A finger button on a toy dog's back pitches on a lever and rolls sideways. Design the piece that carries the lever and passes the roll to neck and tail. Datum: the point where the pitch and roll axes cross.

- Lever: 4 mm wide, 5.2 mm hub, rocking on a crosswise steel pin, 2 × 7.2 mm, at the datum
- ABS saddles, 1.5 mm thick, bores 4.8 and 3.2 mm, centred 9 and 22.5 mm behind
- Neck arm's 4 mm ball: 2.1 mm behind, 19.6 below
- Tail arm's 4 mm ball: 19.2 mm behind, 9.6 below
- Spring eye: 9 mm behind, 17.6 below, pulling down with 1.2 N
- Stop ribs: 5.1 mm either side of the middle, 11 mm below, to be met at 15.4° of roll
- Button's skirt: a hollow ball of 6.6 mm inner radius round the datum, notched 5.6 mm wide at the rear

A finger may press with 20 N at the datum. Yearly need: 200,000.

Everything here slides or turns against another piece, so the cradle is moulded in acetal and runs in the ABS saddles without bushes.

The button overhangs both saddles. Pressing with 20 N bends the front journal with 20 × 9 = 180 N mm. At 4.6 mm diameter that is 19 MPa. The rear journal carries less and is 3 mm. A collar behind the front saddle and a shoulder before the rear one trap the cradle lengthwise.

In front, a clevis 4.2 mm wide takes the lever between two 1.5 mm cheeks. Their 1.95 mm holes grip the pin. The block is trimmed to a ball of 6.2 mm radius, 0.4 mm inside the skirt.

A leg 4 mm wide runs down to the neck's fork and meets the stop ribs on its way, so play in the button costs no travel. Both forks have slots 4.2 mm wide, long enough for the balls to slide as the arms swing. They are open below, where a slide in the mould forms them. The spring's eye is lifted onto an open hook with an upturned tip.

CAD program (CadQuery, mm):

```python
"""Cradle. Rolls about x with the button, and turns neck and tail by its two forks."""

import math
import cadquery as cq

WALL = 1.5
RIB = 1.2
FIT = 0.2
NECK_Z = 29
LEAN = 15
SWIVEL_ARM_AT = 19.5
SWIVEL_ARM, KNOB_D = 16, 4
SKIRT_R = 7.7
SKIRT_T = 1.1
SKIRT_GAP = 0.4
BUTTON_REACH = 19
LEVER_W = 4
LEVER_HUB = 5.2
PIN_L = 7.2
KNURL_HOLE = 1.95
CRADLE_W = PIN_L
CRADLE_BLOCK = 5.6
CRADLE_LEG = 4
CRADLE_SADDLES, CRADLE_JOURNALS = (9, 22.5), (4.6, 3)  # so far behind the pivot, and their diameters
HOOK_R = 17.6
HOOK_W = 1.4
TAIL_AT = (46.6, 29.1)
TAIL_ARM = 10.2
TAIL_ARM_DIP = 28


def toward(angle, length=1.0):
    return cq.Vector(length * math.cos(math.radians(angle)), length * math.sin(math.radians(angle)))


NECK_AT = cq.Vector(0, NECK_Z)
BUTTON_AT = NECK_AT + toward(LEAN, BUTTON_REACH)
SWIVEL_KNOB = toward(LEAN - 90, SWIVEL_ARM_AT) + toward(LEAN, SWIVEL_ARM)
SPRING_HOOK = (CRADLE_SADDLES[0], -HOOK_R)
TAIL_KNOB = toward(180 + TAIL_ARM_DIP, TAIL_ARM)


def rod(start, end, d):
    return cq.Workplane("YZ", origin=(start, 0, 0)).circle(d / 2).extrude(end - start)


def cradle_gaps():
    """The clevis for the lever, and the forks for the knobs of swivel and tail rocker: centre, size and width of each."""
    neck_fork = NECK_AT + SWIVEL_KNOB - BUTTON_AT + cq.Vector(-0.5, -0.6)
    tail_fork = cq.Vector(*TAIL_AT) + TAIL_KNOB - BUTTON_AT + cq.Vector(0, -0.3)
    return [
        (cq.Vector(0, 0), (LEVER_HUB + 0.8, LEVER_HUB + 0.6), LEVER_W + FIT),
        (neck_fork, (3.6, 6.8), KNOB_D + FIT),
        (tail_fork, (3, 6), KNOB_D + FIT),
    ]


_, *forks = cradle_gaps()
(front, rear), (big, small), clear = CRADLE_SADDLES, CRADLE_JOURNALS, WALL / 2 + FIT / 2 + 0.03
base = CRADLE_BLOCK
neck_top, tail_top = ((at.x, at.y + size[1] / 2) for at, size, _ in forks)

cradle = (
    cq.Workplane("XY")
    .circle(LEVER_HUB / 2 + 0.1)
    .extrude(CRADLE_W / 2, both=True)
    .union(cq.Workplane("XY").box(base, 4.8, CRADLE_W).translate((base / 2, 0, 0)))
)
room = cq.Workplane("XY").sphere(SKIRT_R - SKIRT_T - SKIRT_GAP).rotate((0, 0, 0), (0, 0, 1), 180)
cradle = cradle.intersect(room)  # room for the skirt

cradle = (
    cradle.union(rod(base - 1, rear - clear, big))
    .union(rod(base, rear + WALL / 2, small))
    .union(rod(front + clear, front + clear + RIB, big + 1.6))
)

(nx, ny), (tx, ty) = neck_top, tail_top
neck_leg = (
    cq.Workplane("XY")
    .polyline([(3.2, 0), (3.2, -3.4), (1.6, -7), (nx - 1.5, ny + 0.6), (nx + 1.5, ny + 0.6), (4.7, -7), (base, -3.4), (base, 0)])
    .close()
    .extrude(CRADLE_LEG / 2, both=True)
)
tail_leg = (
    cq.Workplane("XY")
    .polyline([(tx - 1.2, 0), (tx - 1.2, ty + 0.6), (tx + 1.2, ty + 0.6), (tx + 1.2, 0)])
    .close()
    .extrude(CRADLE_LEG / 2, both=True)
)
cradle = cradle.union(neck_leg).union(tail_leg)

for at, size, _ in forks:
    fork = cq.Workplane("XY").box(size[0], size[1] + 1.6, KNOB_D + 3.6).edges("|Z").fillet(0.8)
    cradle = cradle.union(fork.translate((at.x, at.y + 0.8, 0)))

# the open hook that takes the spring's eye
x, y = SPRING_HOOK
hook = (
    cq.Workplane("XY")
    .polyline([
        (3, y + 7.5), (3, y + 4), (x - 1, y - HOOK_W / 2), (x + 1, y - HOOK_W / 2),
        (x + 2.4, y + 1.6), (x + 1.3, y + 2.2), (x + 0.4, y + HOOK_W / 2), (x - 0.4, y + HOOK_W / 2),
    ])
    .close()
    .extrude(HOOK_W / 2, both=True)
)
cradle = cradle.union(hook)

for at, size, width in cradle_gaps():
    gap = cq.Workplane("XY").box(size[0] + 0.2, size[1] + 1, width)
    cradle = cradle.cut(gap.translate((at.x, at.y - 0.5, 0)))
cradle = cradle.cut(cq.Workplane("XY").circle(KNURL_HOLE / 2).extrude(CRADLE_W / 2, both=True))

result = cradle
```
